- Right-hand side plate of a welding positioner: it carries one end of a tilting cradle and one locking pin.
- Datum: floor under the tilt axis; y to the rear, z up. Inner face 206 from the machine's middle.
- Tilt axis at y 0, z 567: flange bearing outside, four M10 on a 64 square; the cradle's trunnion is put in from outside, and its 30 mm hexagon must pass through the plate.
- Pin guide at y 85, z 567: 24 mm spigot, two M6 studs 42 apart along y.
- A 12 mm handle rod circles the axis at radius 142, from straight below to straight behind. The plate stops it at the lower end, and no sooner than 1° past the upper.
- Stands on a 4 mm deck, its top at z 72, in slots for 40 mm tabs at y 80 and 240.
- Cross wall: 3 mm thick, front face at y 125, with a 30 mm tab at z 152. A rear panel ends at y 298.
- Loads: 3.0 kN down at the bearing, 1.9 kN up at the pin.
- Yearly need: 100.

Bearing, pin and handle all meet in this plate, so their relative places matter most. One laser cut makes every hole and the outline in 6 mm S355.

The rod runs in a quarter-circle slot 14 wide. Its lower end is set so that the 12 mm rod touches exactly at level; the upper end lies 1.5° past upright.

That slot is also the weak place. It partly cuts off the plate that holds the bearing and the pin, whose loads must pass round the slot's ends. I leave about 29 mm of plate at the lower end and 35 mm above the upper one. The stress there needs a load test.

The raked rear edge is folded outward, 29 mm deep from the plate's inner face, to stiffen it against sideways bending. The trunnion hole is 38 mm, which clears the hexagon's 34.6 mm corners.

Two tabs set the plate in the deck. The wall's slot is 4.4 wide; the weld fills the play.

CAD program (CadQuery, mm):

```python
"""Right upright, drawn lying flat: x is the brief's y, y is its z, and z runs outward from the inner face."""

import math
import cadquery as cq

PLATE = 6
DECK_T = 4
TAB_PLAY = 0.2  # round a tab in its slot
DECK_Z = 72
PIVOT_Z = 567
UPRIGHT_TOP, UPRIGHT_NOSE, UPRIGHT_REAR = 612, -47, 300
RIGHT_FRONT = [(UPRIGHT_NOSE, 432), (33, 312), (33, DECK_Z)]
RIGHT_RAKE = (22, 174)
RAKE_L = 295
RAKE_H = 29
UPRIGHT_TAB, UPRIGHT_TAB_Y = 40, (80, 240)
TRUNNION_WAY = 38  # the trunnion's hexagon passes through it
WALL_Y = 125
WALL_TAB, WALL_TAB_Z, WALL_SLOT = 30, 152, 4.4
SLOT_PAST = 1.5
INDEX_R = 85
PLUNGER_BOLTS = 42
GUIDE_SPIGOT = 24
UCF_BOLTS = 64
HANDLE_R = 142
ROD_D = 12
ROD_SLOT = 14


def polar(r, degrees):
    return r * math.cos(math.radians(degrees)), r * math.sin(math.radians(degrees))


def near(x, y):
    return cq.selectors.NearestToPointSelector((x, y, PLATE / 2))


def flange(origin, out, along, length, t, height, radius):
    """A right-angle bend on the edge of a sheet, and the flange beyond it, its free corners rounded."""
    c = math.sqrt(0.5)
    return (
        cq.Workplane(cq.Plane(origin=origin, xDir=out, normal=along))
        .moveTo(0, 0)
        .threePointArc((2 * t * c, 2 * t * (1 - c)), (2 * t, 2 * t))
        .lineTo(2 * t, height)
        .lineTo(t, height)
        .lineTo(t, 2 * t)
        .threePointArc((t * c, t * (2 - c)), (0, t))
        .close()
        .extrude(length)
        .faces(">Z")
        .edges()
        .filter(lambda e: e.Length() < 2 * t)
        .fillet(radius)
    )


rake, rake_y = RIGHT_RAKE
down = polar(1, rake - 90)
out = polar(1, rake)
heel_z = UPRIGHT_TOP + down[1] * (UPRIGHT_REAR - rake_y) / down[0]

# the outline with its tabs
plate = (
    cq.Workplane("XY")
    .polyline(
        [
            (UPRIGHT_REAR, DECK_Z),
            (UPRIGHT_REAR, heel_z),
            (rake_y, UPRIGHT_TOP),
            (UPRIGHT_NOSE, UPRIGHT_TOP),
            *RIGHT_FRONT,
        ]
    )
    .close()
    .extrude(PLATE)
    .edges(near(UPRIGHT_NOSE, UPRIGHT_TOP) + near(*RIGHT_FRONT[0]) + near(*RIGHT_FRONT[1]))
    .fillet(12)
    .pushPoints([(y, DECK_Z - DECK_T / 2) for y in UPRIGHT_TAB_Y])
    .rect(UPRIGHT_TAB, DECK_T)
    .extrude(PLATE)
)

# the wall's tab lies against the front of its slot; the weld fills the rest
plate = (
    plate.pushPoints([(WALL_Y - TAB_PLAY + WALL_SLOT / 2, WALL_TAB_Z)])
    .rect(WALL_SLOT, WALL_TAB + 2 * TAB_PLAY)
    .cutThruAll()
)

# the holes of bearing and pin guide
plate = (
    plate.pushPoints([(0, PIVOT_Z)])
    .circle(TRUNNION_WAY / 2)
    .cutThruAll()
    .pushPoints([(INDEX_R, PIVOT_Z)])
    .circle(GUIDE_SPIGOT / 2 + TAB_PLAY)
    .cutThruAll()
    .center(0, PIVOT_Z)
    .rarray(UCF_BOLTS, UCF_BOLTS, 2, 2)
    .circle(11 / 2)
    .cutThruAll()
    .center(INDEX_R, 0)
    .rarray(PLUNGER_BOLTS, 1, 2, 1)
    .circle(6.6 / 2)
    .cutThruAll()
)

# the folded rear edge
plate = plate.union(
    flange((rake_y, UPRIGHT_TOP, 0), (*out, 0), (*down, 0), RAKE_L, PLATE, RAKE_H, 8)
)

short = math.degrees((ROD_SLOT - ROD_D) / 2 / HANDLE_R)  # the slot's lower end stops the rod at a level table
start, end = short - 90, SLOT_PAST - short
middle = (start + end) / 2
inner, outer = HANDLE_R - ROD_SLOT / 2, HANDLE_R + ROD_SLOT / 2
start_x, start_y = polar(HANDLE_R, start)
start_dx, start_dy = polar(ROD_SLOT / 2, start - 90)
end_x, end_y = polar(HANDLE_R, end)
end_dx, end_dy = polar(ROD_SLOT / 2, end + 90)
rod_slot = (
    cq.Workplane("XY", origin=(0, PIVOT_Z, 0))
    .moveTo(*polar(outer, start))
    .threePointArc(polar(outer, middle), polar(outer, end))
    .threePointArc((end_x + end_dx, end_y + end_dy), polar(inner, end))
    .threePointArc(polar(inner, middle), polar(inner, start))
    .threePointArc((start_x + start_dx, start_y + start_dy), polar(outer, start))
    .close()
    .extrude(PLATE)
)

result = plate.cut(rod_slot)
```
